The last gear and output shaft of a micro servo. Datum: underside of its teeth, z up, mm.

- Driven by a hardened pinion: eight teeth, module 0.3, 20°, shift +0.55, axis 5.7 away, teeth z -0.4 to 2.7; ratio 3.75:1.
- Upper bearing: bush of 5.0 bore, 7 outside, z 4.65 to 6.15, lowered over the shaft.
- Horn: 40-tooth spline, 4.9 across, M2.5 screw; shaft tip at z 9.95, cover top at z 6.7.
- Sensor coupling, pressed in from below: 3.64 round, 3.04 across two flats, top at z 4.0.
- Stops: two ribs, z 2.85 to 4.75, inner radius 3.55, faces 75° either side of the line to the pinion. The shaft must stop at ±93°.
- Housing radius: 5.08.
- Loads: 0.22 N m; 22 N sideways and 50 N down at the tip.
- 300,000 a year, greased.

Teeth, spline, stop and coupling pocket in one small piece would mean many cuts. At 300,000 a year metal injection moulding forms them together. Stainless steel 420 can be hardened, to 48 HRC here, because 0.22 N m at a 4.5 mm radius puts 49 N on the teeth.

The ratio gives 30 teeth, 2.6 mm wide. A 24° lug opposite the pinion fills tooth gaps that never mesh within the travel. It reaches a radius of 4.85 mm and meets the ribs at 93°.

A 6.6 mm collar ends at z 4.5, just under the bush, as the upward thrust face. The journal is 4.98 mm, ground after hardening, and the 4.9 mm spline lets the bush pass over it.

The pocket is 3.6 mm round and 3 mm across its flats, so the coupling sits 0.04 mm tight. The horn thread is 3.8 mm deep and tapped before hardening. Its hole's point leaves 0.8 mm of steel above the pocket.

The part in build123d (millimetres):

```python
"""Output gear."""

from functools import cache
from math import acos, cos, degrees, pi, radians, sin, tan
from build123d import *

MODULE, PRESSURE_ANGLE = 0.3, 20
SHIFT, TIP_CUT = 0.55, 0.1  # pinions shifted out and topped, wheels shifted in
BACKLASH = 0.02  # off each gear's teeth, so that they run free on moulded centres
PINION_ROOT_R, WHEEL_ROOT_R = 0.1, 0.2  # fillets at the teeth's roots
SLOW_PINION = 8
OUTPUT_TEETH = 30
UPPER_SEAM = 16.4
SHAFT_TIP = 31
PLAY = 0.1
RUNNING_PLAY = 0.02
LEAD_IN = 0.2
THRUST_H = 0.2
END_PLAY, FILM = 0.25, 0.05  # each stack's float between deck and cover, and the share of it under each gear
GEAR_GAP = END_PLAY + PLAY  # air between wheels: they stay apart when one stack floats up and the other down
STACK_Z = UPPER_SEAM + THRUST_H + FILM
FACE_1, FACE_2, FACE_3, OUTPUT_FACE = 0.8, 1, 1.3, 2.6
STUB = 0.15  # pinions 1 and 3 stand out under their wheels as thrust faces
WHEEL_1_Z = STACK_Z + STUB
WHEEL_2_Z = WHEEL_1_Z + FACE_1 + GEAR_GAP
WHEEL_3_Z = WHEEL_2_Z + FACE_2 + GEAR_GAP + FILM
OUTPUT_Z = WHEEL_3_Z + FACE_3 + GEAR_GAP + FILM
COUPLING_PROUD = 0.15  # the sensor coupling stands out under the output gear as its thrust face
SPLINE_TEETH, SPLINE_D, SPLINE_ROOT = 40, 4.9, 4.55
SPLINE_LAND, SPLINE_L, SPLINE_CHAMFER = 0.06, 3.3, 0.35
OUTPUT_L = SHAFT_TIP - OUTPUT_Z
COLLAR_D, COLLAR_H = 6.6, 4.5
LUG_R, LUG_ARC, LUG_H = 4.85, 24, 4.4  # the stop lug fills two tooth gaps that never mesh
HORN_THREAD, HORN_PITCH, HORN_DEPTH, HORN_DRILL_DEPTH, DRILL_POINT = 2.5, 0.45, 3.8, 4.5, 118  # M2.5 horn screw
BUSH_BORE = 5
JOURNAL_D = BUSH_BORE - RUNNING_PLAY
COUPLING_D = 3.6
COUPLING_W = 3
COUPLING_L = 4.15
GATE_ROOM, GATE_ROOM_W, GATE_ROOM_DEPTH = 0.6, 1.2, 0.55  # notches in that pocket's mouth take the coupling's gate mark, either way round
UP = (Align.CENTER, Align.CENTER, Align.MIN)
DOWN = (Align.CENTER, Align.CENTER, Align.MAX)


def level(z):
    return Plane.XY.offset(z)


def polar(radius, angle):
    return radius * cos(radians(angle)), radius * sin(radians(angle))


def shift_of(teeth):
    return SHIFT if teeth <= SLOW_PINION else -SHIFT


def tip_d(teeth):
    return MODULE * (teeth + 2 + 2 * shift_of(teeth)) - (TIP_CUT if teeth <= SLOW_PINION else 0)


@cache
def gear_outline(teeth):
    """Involute spur gear with a tooth on +x."""
    shift, angle = shift_of(teeth), radians(PRESSURE_ANGLE)
    pitch_r = MODULE * teeth / 2
    base_r, tip_r, root_r = pitch_r * cos(angle), tip_d(teeth) / 2, pitch_r - MODULE * (1.25 - shift)
    thickness = MODULE * (pi / 2 + 2 * shift * tan(angle)) - BACKLASH

    def half_angle(r):
        roll = acos(min(1, base_r / r))
        return degrees(thickness / (2 * pitch_r) + tan(angle) - angle - tan(roll) + roll)

    radii = [base_r + (tip_r - base_r) * (k / 4) ** 1.5 for k in range(5)]
    with BuildSketch() as tooth:
        with BuildLine():
            for side in (1, -1):
                Spline(*[polar(r, side * half_angle(r)) for r in radii])
            ThreePointArc(polar(tip_r, half_angle(tip_r)), (tip_r, 0), polar(tip_r, -half_angle(tip_r)))
            Polyline(polar(base_r, half_angle(base_r)), (0, 0), polar(base_r, -half_angle(base_r)))
        make_face()
    with BuildSketch() as outline:
        Circle(root_r)
        with PolarLocations(0, teeth):
            add(tooth.sketch)
        fillet([v for v in outline.vertices() if Vector(v).length < (root_r + base_r) / 2], PINION_ROOT_R if teeth <= SLOW_PINION else WHEEL_ROOT_R)
    return outline.sketch


def double_d(diameter, across):
    """A round with two flats, which face +y and -y."""
    with BuildSketch() as section:
        Circle(diameter / 2)
        Rectangle(diameter + 1, across, mode=Mode.INTERSECT)
    return section.sketch


def sector(inner_r, outer_r, start, end):
    with BuildSketch() as piece:
        with BuildLine():
            for r in (inner_r, outer_r):
                CenterArc((0, 0), r, start, end - start)
            for angle in (start, end):
                Line(polar(inner_r, angle), polar(outer_r, angle))
        make_face()
    return piece.sketch


@cache
def output_gear_blank(stock=0.0):
    """The output gear as moulded: teeth, stop lug, collar, journal (with stock) and spline."""
    teeth, lug = gear_outline(OUTPUT_TEETH), sector(COLLAR_D / 4, LUG_R, 180 - LUG_ARC / 2, 180 + LUG_ARC / 2)
    spline_z, pitch, land = OUTPUT_L - SPLINE_L, 360 / SPLINE_TEETH, degrees(SPLINE_LAND / SPLINE_D)
    flanks = ((SPLINE_D, -land), (SPLINE_D, land), (SPLINE_ROOT, pitch / 2))
    with BuildPart() as gear:
        extrude(teeth, OUTPUT_FACE)
        extrude(lug, LUG_H, dir=(0, 0, 1))
        Cylinder(COLLAR_D / 2, COLLAR_H, align=UP)
        Cylinder(JOURNAL_D / 2 + stock, spline_z, align=UP)
        with BuildSketch(level(spline_z)):
            Polygon(*[polar(d / 2, k * pitch + angle) for k in range(SPLINE_TEETH) for d, angle in flanks], align=None)
        extrude(amount=SPLINE_L)
        with BuildSketch(Plane.XZ):
            Polygon((SPLINE_D / 2 - SPLINE_CHAMFER, OUTPUT_L), (SPLINE_D / 2 + 1, OUTPUT_L - SPLINE_CHAMFER - 1), (SPLINE_D / 2 + 1, OUTPUT_L), align=None)
        revolve(axis=Axis.Z, mode=Mode.SUBTRACT)
    return gear.part


def coupling_pocket():
    """The sensor coupling's room in the output gear, with its lead-in and the notches for its gate mark."""
    section, mouth = double_d(COUPLING_D, COUPLING_W), double_d(COUPLING_D + 2 * LEAD_IN, COUPLING_W + 2 * LEAD_IN)
    with BuildPart() as pocket:
        extrude(section, COUPLING_L - COUPLING_PROUD)
        extrude(mouth, 2 * LEAD_IN, taper=45)
        Box(COUPLING_D + 2 * GATE_ROOM, GATE_ROOM_W, GATE_ROOM_DEPTH, align=UP)
    return pocket.part


def horn_hole():
    """The horn screw's hole before it is tapped; it is cored to the shape of the tap drill."""
    radius = (HORN_THREAD - HORN_PITCH) / 2
    with BuildPart() as hole:
        with Locations((0, 0, OUTPUT_L - HORN_DRILL_DEPTH)):
            Cylinder(radius, HORN_DRILL_DEPTH, align=UP)
            Cone(0, radius, radius / tan(radians(DRILL_POINT / 2)), align=DOWN)
    return hole.part


blank, pocket, hole = output_gear_blank(), coupling_pocket(), horn_hole()
with BuildPart() as gear:
    add(blank)
    add([pocket, hole], mode=Mode.SUBTRACT)
    with Locations((0, 0, OUTPUT_L)):
        CounterSinkHole(HORN_THREAD / 2, HORN_THREAD / 2 + LEAD_IN, HORN_DEPTH, 90)

result = gear.part
```
